A robot cleaner's nose rests on a small roller that must follow every turn, and this part holds that roller and swivels in the chassis through full circles. From the swivel axis and the floor, the roller is 22 mm in diameter and 19.6 wide, on a 3 × 26 mm steel pin, knurled at one end, 8 mm behind the axis and 11 up; the chassis has a round well 46.6 across with its roof at 27 mm, and above it a bore up to 40 mm, 7.3 mm wide at the roof and drafted to 7.0 at the top, with room there for a 9 mm washer and a 2.9 × 6.5 mm tapping screw to retain the part. It carries up to about 9 N in normal driving and knocks when the robot comes off 20 mm sills, among dust and hair and without lubrication, and 200,000 are needed a year.

The fork rubs on plastic without grease, and its cheeks are knocked at every sill. Nylon 6 suits both, so fork and swivel stem are one moulding.

The stem is 7 mm at its foot, where the bore is 7.3, tapers as the bore does and stands 0.2 mm above it. A washer and screw on its end therefore retain the fork without clamping it. It is cored from below to keep the section even.

Only a 12 mm shoulder touches the well's roof, which keeps the friction close to the axis. Below it a 43.6 mm disc covers most of the well and keeps hair away from the stem, with 1.5 mm of gap round it.

Two cheeks, 2.9 mm thick at the disc, hold the roller. Their draft widens the gap from 0.1 mm a side at the disc to 0.24 at the pin. They end 6.5 mm above the floor. The pin holes are 2.97. That press fit only locates the pin, as nylon creeps and swells, and the pin's knurl keeps it in. Each hole needs a slide in the mould because they lie across the draw.

CAD program (FreeCAD, mm):

```python
"""Caster fork."""

import math

import FreeCAD as App
import Part
from FreeCAD import Vector

DRAFT = 0.6
WALL = 2.2
TIGHT = 0.03  # press fit, on the diameter; in plastic it only locates, and a shoulder or knurl holds
BIG_PILOT = 2.3
CASTER_TRAIL = 8
CASTER_D = 22
CASTER_W = 19.6
CASTER_WELL_D, CASTER_ROOF, STEM_D, STEM_TOP, CASTER_PIN = 46.6, 27, 7, 40, 3


def disc(d, z0, z1):
    return Part.makeCylinder(d / 2, z1 - z0, Vector(0, 0, z0))


def drafted_disc(d, z0, z1):
    """A round that has its diameter at z0 and draws in toward z1."""
    height = z1 - z0
    return Part.makeCone(d / 2, d / 2 - height * math.tan(math.radians(DRAFT)), height, Vector(0, 0, z0))


def oblong(x0, x1, y0, y1, z, r, grow=0):
    (x0, x1), (y0, y1) = sorted((x0, x1)), sorted((y0, y1))
    centres = [(x1 - r, y1 - r), (x0 + r, y1 - r), (x0 + r, y0 + r), (x1 - r, y0 + r)]
    arcs = [
        Part.makeCircle(r + grow, Vector(x, y, z), Vector(0, 0, 1), 90 * i, 90 * (i + 1))
        for i, (x, y) in enumerate(centres)
    ]
    edges = []
    for arc, following in zip(arcs, arcs[1:] + arcs[:1]):
        start = arc.valueAt(arc.LastParameter)
        end = following.valueAt(following.FirstParameter)
        edges += [arc, Part.makeLine(start, end)]
    return Part.Wire(edges)


def cheek(side, z0, z1):
    """A rounded plate that has its outline at z0 and draws in toward z1."""
    sides = (side * (CASTER_W / 2 + 0.1), side * (CASTER_W / 2 + 3), -CASTER_TRAIL - 6, -CASTER_TRAIL + 6)
    inset = abs(z1 - z0) * math.tan(math.radians(DRAFT))
    return Part.makeLoft([oblong(*sides, z0, 1), oblong(*sides, z1, 1, -inset)], True, True)


def caster_pin_hole(side):
    start = CASTER_W / 2 - 0.5
    end = CASTER_WELL_D / 2 + 1
    return Part.makeCylinder(
        (CASTER_PIN - TIGHT) / 2,
        end - start,
        Vector(side * start, -CASTER_TRAIL, CASTER_D / 2),
        Vector(side, 0, 0),
    )


plate = CASTER_D + 2
fork = disc(CASTER_WELL_D - 3, plate, plate + WALL).multiFuse([
    disc(STEM_D + 5, plate + WALL, CASTER_ROOF),
    drafted_disc(STEM_D, CASTER_ROOF, STEM_TOP + 0.2),
    cheek(1, plate, CASTER_D / 2 - 4.5),
    cheek(-1, plate, CASTER_D / 2 - 4.5),
]).removeSplitter()
fork = fork.cut(drafted_disc(3.4, plate, STEM_TOP - 6.5))
fork = fork.cut(disc(BIG_PILOT, plate, STEM_TOP + 1))
for side in (1, -1):
    fork = fork.cut(caster_pin_hole(side))

result = fork.removeSplitter()
Part.show(result)
```
